This is the iron of an induction rotor in a high-speed spindle. An aluminium cage is cast through it, and the finished rotor is shrunk onto a shaft.

- Shaft seat: 18.022 mm, solid steel, 90 mm long.
- Stator: 32 mm bore, 90 mm long, 18 slots; air gap 0.2 to 0.4 mm.
- Cage end rings: 21.6 mm inside and 31 mm outside at the core's faces. The conductors must open into them.
- Torque 0.88 N m; speed up to 24,000 rpm.
- Flux: 1.3 mWb a pole.
- Torque should not pulse as rotor and stator teeth pass.
- Quantity: 5,000 a year.

Stamped 0.35 mm M270-35A sheets, interlocked, suit both the alternating flux and the volume. Each sheet is turned slightly on the last, so the slots skew by 20° over the length. That is one stator slot, which smooths the torque. Sixteen slots against the stator's 18 also keep the teeth from lining up all at once.

Each closed slot is 4.2 by 3.1 mm and lies between radii of 10.9 and 15.1 mm, within the end rings. A 0.6 mm bridge outside it holds the melt in. The outside is ground to 31.4 mm after casting, for a 0.3 mm gap.

The 18 mm bore is 0.022 mm tight. Counting only the solid ring inside the slots, the pressure is about 40 MPa. At a friction of 0.1 that holds some 180 N m, far above 0.88.

The model, in build123d:

```python
"""Rotor core."""

from build123d import *

ROTOR_BORE = 18
CORE_L = 90
STATOR_BORE = 32
AIR_GAP = 0.3
SLOTS = 18
BARS, BAR_H, BAR_W, BAR_CIRCLE, SKEW = 16, 4.2, 3.1, 26, 360 / SLOTS  # skewed by one stator slot
ROTOR_D = STATOR_BORE - 2 * AIR_GAP


def plain(d, z0, z1, edge=0):
    """A cylinder's outline, chamfered at both ends; a negative edge suits a bore."""
    if not edge:
        return [(d, z0), (d, z1)]
    return [(d - 2 * edge, z0), (d, z0 + abs(edge)), (d, z1 - abs(edge)), (d - 2 * edge, z1)]


def half_section(outside, inside):
    with BuildSketch(Plane.XZ) as sketch:
        Polygon(*[(d / 2, z) for d, z in outside + inside[::-1]], align=None)
    return sketch.sketch


def skewed_bar():
    with BuildSketch() as section:
        with Locations((BAR_CIRCLE / 2, 0)):
            SlotOverall(BAR_H, BAR_W)
    return Solid.extrude_linear_with_rotation(section.face(), (0, 0, 0), (0, 0, CORE_L), SKEW)


stock = 0

bar = skewed_bar()
with BuildPart() as core:
    revolve(half_section(plain(ROTOR_D + stock, 0, CORE_L), plain(ROTOR_BORE - stock, 0, CORE_L)), Axis.Z)
    with PolarLocations(0, BARS):
        add(bar, mode=Mode.SUBTRACT)

result = core.part
```
